Needed 150 times a year, this part connects a slider on a straight rail to the crank that turns a press head through 80°, and it swings about 14° in a level plane as it does so. Its two pivots are 8 mm pins 164 mm apart, each in a flanged plastic bush of 10 mm outside diameter whose 15 mm flange is 1 mm thick; on the crank's pin there is 7.9 mm of height for part and flange together, and at both ends of the swing a fixed plate stands 10.2 mm from that pin's axis. The slider pulls with up to 393 N and pushes with 330 N at 8 bar, in a closed but ungreased space.

A flat bar with two bushed eyes is all that is asked for. It is laser cut from 6 mm S235, its holes reamed to 10 mm H7 for the pressed bushes, and zinc plated.

The width of 18 mm comes from the room at the crank. Half of it is 9 mm, which passes the fixed plate with 1.2 mm to spare, and it still supports the whole 15 mm flange. Rounded ends keep that distance at every angle.

With the 1 mm flange, the 6 mm thickness fills 7 of the 7.9 mm on the pin, so the link turns freely but hardly tips.

Strength is ample. Beside a hole, (18 - 10) x 6 = 48 mm² carries the pull along the link of about 399 N at 8 MPa. In the other direction the bar would buckle only near π² x 210,000 x 324 / 164² = 25,000 N, against a push of some 335 N.

CAD program (CadQuery, mm):

```python
"""Link."""

import cadquery as cq

LINK_L = 164
LINK_W = 18
LINK_T = 6

link = (
    cq.Workplane("XY")
    .center(LINK_L / 2, 0)
    .slot2D(LINK_L + LINK_W, LINK_W)
    .extrude(LINK_T)
)
link = link.cut(
    cq.Workplane("XY")
    .pushPoints([(0, 0), (LINK_L, 0)])
    .circle(10 / 2)  # H7
    .extrude(LINK_T)
)

result = link
```
